- Holds an optical end switch beside a beam, anywhere along its length.
- Datum: middle of the beam's top face. The beam is 30 mm wide. A slot for M3 square nuts runs 8.5 mm from the middle on the switch's side.
- A 1 mm flag passes along the beam, 41.5 mm from the middle, with its upper edge 6.5 mm below the top face. The switch hangs over it with its slot on that line.
- The switch has a body 20 x 10 mm and 5 mm high. It snaps into 1.2 mm sheet with two legs, 4 mm wide, their outer faces 7.5 mm either side of its slot. Its plug must be able to point toward the beam or away.
- Damp air; only plug forces. 600 a year.

The switch's snap legs settle the sheet at 1.2 mm. In 304 that is stiff enough for a short reach and needs no coating, which would thicken it under the snaps.

A flat plate is enough. It lies on the beam's top face, so the switch hanging from it has its 5 mm body 1.5 mm above the flag's edge. No fold means no angle to check.

Over the beam the plate is 36 mm wide, with two 3.4 mm holes 22 mm apart on the slot's line. The pair stops the plate turning, and loosening it lets the switch slide to its place. Beyond the beam it tapers to 16 mm, which leaves 3 mm either side of the switch, and ends 53 mm from the middle.

Two openings, 4.6 x 2 mm, lie 6.6 mm either side of the flag's line. They are symmetrical, so the switch goes in either way round.

The model, in FreeCAD:

```python
"""Arm switch plate."""

import FreeCAD as App
import Part
from FreeCAD import Vector

CLEAR = {3: 3.4, 4: 4.5}
BEAM = 30
TOP_SLOT_Y = 8.5
SNAP_HOLE_X, SNAP_HOLE_L, SNAP_HOLE_W = 6.6, 2, 4.6
HOLDER_T = 1.2
SWITCH_Y = -41.5  # the flag's line and the switch's slot, from the beam's middle
REACH_W, REACH_TIP, REACH_END, REACH_ROOT, REACH_SCREW = 36, 16, -53, 2, 11


def mirrored(points):
    return [*points, *[(-x, y) for x, y in reversed(points) if x]]


def snap_holes():
    return [
        Part.makeBox(SNAP_HOLE_W, SNAP_HOLE_L, HOLDER_T, Vector(-SNAP_HOLE_W / 2, SWITCH_Y + y - SNAP_HOLE_L / 2, 0))
        for y in (-SNAP_HOLE_X, SNAP_HOLE_X)
    ]


outline = [Vector(x, y, 0) for x, y in mirrored([(REACH_TIP / 2, REACH_END), (REACH_TIP / 2, SWITCH_Y), (REACH_W / 2, -BEAM), (REACH_W / 2, REACH_ROOT)])]
plate = Part.Face(Part.makePolygon(outline + outline[:1])).extrude(Vector(0, 0, HOLDER_T))
corners = [e for e in plate.Edges if abs(e.CenterOfMass.z - HOLDER_T / 2) < 1e-4]
plate = plate.makeFillet(1.5, corners)

screw_holes = [Part.makeCylinder(CLEAR[3] / 2, HOLDER_T, Vector(x, -TOP_SLOT_Y, 0)) for x in (-REACH_SCREW, REACH_SCREW)]
for hole in screw_holes + snap_holes():
    plate = plate.cut(hole)

result = plate
Part.show(result)
```
